A shaft is wanted for a hand-built solar toy. It carries one gear that drives it and one loose gear, and turns a small sun gear at its front end. It runs at 26 rpm, with up to 50 N mm when the toy is held still.

All positions are from the housing's rear stop:
- bearings with 2.15 mm bores at 5.4 to 6.6, 18.7 to 20.1 and 36.6 to 40.6 mm
- loose gear, bore 2.15 mm, from 6.8 to 12.6 mm
- driving gear, bore 1.96 mm, pressed on at the factory from 12.8 to 18.5 mm
- sun gear from 40.8 mm, with a bore of 2.08 mm that has two flats 1.38 mm apart; it ends blind at 45 mm

The sun is slipped on by a child, after the housing is shut. Indoor use, no oil. 50,000 a year.

The bores ask for 2 mm wire. Torsion in the plain part is small, so soft cold-heading steel will do, plated against rust. It can be cut and pointed on a header without machining, and the flats extruded there in a die that holds the width at 2 mm. That takes 24% off the section, which soft wire stands; merely flattened, the wire would spread too wide for the sun's 2.08 mm bore.

The sun has to slip on by hand, so the drive there is by shape: two flats 1.3 mm apart, 4.2 mm long. They start 0.4 mm inside the front end of the last bearing; the rest of that bearing runs on the full round. At the flats the section is about 1.3 × 1.8 mm, and 50 N mm gives some 70 MPa in shear, below yield.

The rod is 43.8 mm long in 45 mm of room. The 0.6 mm at each end takes up where the driving gear was pressed. That gear's seat has to be knurled, because a smooth press fit in plastic would creep loose. Smooth wire is only 0.04 mm over the gear's bore. A straight knurl, rolled from 12.6 to 17.6 mm from the rod's rear end, is 2.1 mm over the crests, which is 0.14 mm over that bore. It still clears the 2.15 mm bores on either side, should the gear sit off its place. Both ends have 0.2 mm chamfers, to enter the bores.

CAD program (build123d, mm):

```python
"""Output rod. The sun slips onto the two flats; the driving gear is pressed onto the knurl.
Z runs forward from the rod's rear end, 0.6 in front of the housing's rear stop; OUTPUT_ROD, KNURL and FLATS_FROM count from a plane 40.6 in front of that stop."""

import math
from build123d import *

ROD_D = 2
OUTPUT_ROD = (-40, 3.8)
FLATS_FROM = -0.4
FLATS_AF = 1.3
KNURL, KNURL_D, KNURL_DEPTH, KNURL_GROOVES = (-27.4, -22.4), 2.1, 0.125, 20  # under the driving gear; rolled, so the crests rise as the grooves sink


def sin(degrees):
    return math.sin(math.radians(degrees))


def tan(degrees):
    return math.tan(math.radians(degrees))


def rect(x0, x1, y0, y1, corner=0):
    return [(x0, y0, corner), (x1, y0, corner), (x1, y1, corner), (x0, y1, corner)]


def outline(points, inset=0.0, smooth=False):
    """A sketch through (x, y) or (x, y, corner radius), drawn in by inset."""
    ring = [Vector(p[0], p[1]) for p in points]
    hand = math.copysign(1, sum(a.cross(b).Z for a, b in zip(ring, ring[1:] + ring[:1])))
    moved = []
    for a, b, c in zip(ring[-1:] + ring, ring, ring[1:] + ring[:1]):
        u, v = (Vector(0, 0, hand).cross(w).normalized() for w in (b - a, c - b))
        moved.append(b + (u + v) * (inset / (1 + u.dot(v))))
    if smooth:
        return Face(Wire([Edge.make_spline(moved, periodic=True)]))
    corners = []
    for a, b, c, p in zip(moved[-1:] + moved, moved, moved[1:] + moved[:1], points):
        u, v, r = (a - b).normalized(), (c - b).normalized(), p[2] if len(p) > 2 else 0
        half = u.get_angle(v) / 2
        corners.append((b + u * (r / tan(half)), b + (u + v).normalized() * (r / sin(half) - r), b + v * (r / tan(half))) if r else (b,))
    edges = []
    for here, after in zip(corners, corners[1:] + corners[:1]):
        edges += [Edge.make_three_point_arc(*here)] if len(here) > 1 else []
        edges.append(Edge.make_line(here[-1], after[0]))
    return Face(Wire(edges))


def pad(points, z0, z1, on=Plane.XY, draft=0, smooth=False, mode=Mode.ADD):
    """Extrudes an outline from z0 to z1; with draft it narrows toward z1."""
    start = on.offset(z0) * outline(points, 0, smooth)
    if draft:
        loft([start, on.offset(z1) * outline(points, abs(z1 - z0) * tan(draft), smooth)], ruled=True, mode=mode)
    else:
        extrude(start, z1 - z0, dir=on.z_dir, mode=mode)


def lathe(profile, on=Plane.XY):
    """A solid of revolution about the plane's normal, from (radius, height) points; a list among them is a smooth curve."""
    runs = [[(r, 0, z) for r, z in (p if isinstance(p, list) else [p])] for p in profile]
    edges = []
    for run, after in zip(runs, runs[1:] + runs[:1]):
        edges += [Edge.make_spline(run)] if len(run) > 1 else []
        edges.append(Edge.make_line(run[-1], after[0]))
    return on * Solid.revolve(Face(Wire(edges)), 360, Axis.Z)


def turn(profile, on=Plane.XY, mode=Mode.ADD):
    add(lathe(profile, on), mode=mode)


def rod(ends):
    length, r = ends[1] - ends[0], ROD_D / 2
    with BuildPart() as wire:
        turn([(0, 0), (r - 0.2, 0), (r, 0.2), (r, length - 0.2), (r - 0.2, length), (0, length)])
    return wire.part


start, end = OUTPUT_ROD
with BuildPart() as wire:
    add(rod(OUTPUT_ROD))
    for side in (1, -1):
        pad(rect(side * FLATS_AF / 2, side * ROD_D, -ROD_D, ROD_D), FLATS_FROM - start, end - start, mode=Mode.SUBTRACT)
    back, front, crest = KNURL[0] - start, KNURL[1] - start, KNURL_D / 2
    turn([(0, back), (crest - 0.1, back), (crest, back + 0.1), (crest, front - 0.1), (crest - 0.1, front), (0, front)])
    root, rise = crest - KNURL_DEPTH, KNURL_DEPTH + 0.1
    for k in range(KNURL_GROOVES):  # 90 degree grooves
        pad([(root, 0), (root + rise, rise), (root + rise, -rise)], back, front, Plane.XY.rotated((0, 0, 360 / KNURL_GROOVES * k)), mode=Mode.SUBTRACT)

result = wire.part
```
